When a robot's finger closes at the knuckle, its tip should bend along with it. A link from the palm to the finger tip does that, and you are to design it.

With the finger open and the knuckle's axis as datum, the palm's pin is at x 2.25, z −3.90 and the tip's pin at x −9.73, z −45.54. Both are ground pins 2 mm in diameter, and the link must turn freely on them. It runs inside the finger in a slot 2.3 mm wide. Two more pins cross that slot: the knuckle's, 3 mm in diameter and on the datum, and the tip joint's, 2 mm in diameter at x −5.5, z −44. The link must clear both while the knuckle closes by 80 degrees toward −x and the tip bends as far.

It pushes and pulls with up to 30 N, and is fed up through the finger at assembly. Any looseness in its holes shows many times over at the finger tip. Dry, indoors, a few thousand handshakes a year. Each robot has eight such fingers, so 800 a year.

The pins are 43.3 mm apart, and the slot allows a flat part only. I laser-cut it from 1.52 mm S355, which leaves 0.4 mm free on each side.

Strength is no problem. The shank is 3 mm wide, so 30 N makes under 7 MPa, and it would buckle only near 1,000 N. What counts is play at the pins. Laser-cut holes this small are too rough, so both are reamed to 2.03 mm, which lets the pins turn with 0.03 mm of play, and chamfered at their mouths. Steel also keeps that size as the joint wears, better than a printed plastic link would.

Round each hole the link widens to an eye of 5.2 mm, 1.6 mm of steel beside the pin. The shank between them stays narrower, because it lies close to the knuckle's pin when the finger is closed. At 3 mm it clears that pin by 0.65 mm; as wide as the eyes, it would run 0.45 mm into it. The upper eye keeps 0.4 mm from the knuckle's pin all the way, and the lower one 0.9 mm from the tip joint's.

The model, in CadQuery:

```python
"""Finger link, drawn flat with the knuckle's axis as origin: y here is the brief's z, and z is the thickness."""

import math
import cadquery as cq

PIN_FIT = 0.03
TIP_JOINT = (-5.5, -44)
LINK_ARM, LINK_ANGLES, LINK_T, LINK_W, LINK_EYE, LINK_PIN = 4.5, (-60, 200), 1.52, 3, 5.2, 2  # a crossed link from the palm bends the tip as far as the knuckle
LINK_ANCHOR, LINK_END = ((x + LINK_ARM * math.cos(a), z + LINK_ARM * math.sin(a)) for (x, z), a in zip(((0, 0), TIP_JOINT), map(math.radians, LINK_ANGLES)))
LEAD_CHAMFER = 0.3  # at both mouths of a reamed hole

along = cq.Vector(*LINK_END) - cq.Vector(*LINK_ANCHOR)
middle = (cq.Vector(*LINK_ANCHOR) + cq.Vector(*LINK_END)) / 2

bar = cq.Workplane(cq.Plane(middle, along, (0, 0, 1))).rect(along.Length, LINK_W).extrude(LINK_T)
eyes = cq.Workplane("XY").pushPoints([LINK_ANCHOR, LINK_END]).circle(LINK_EYE / 2).extrude(LINK_T)

result = (
    bar.union(eyes)
    .faces(">Z").workplane(origin=(0, 0, 0))
    .pushPoints([LINK_ANCHOR, LINK_END])
    .hole(LINK_PIN + PIN_FIT)
    .edges(cq.selectors.RadiusNthSelector(0))
    .chamfer(LEAD_CHAMFER)
)
```
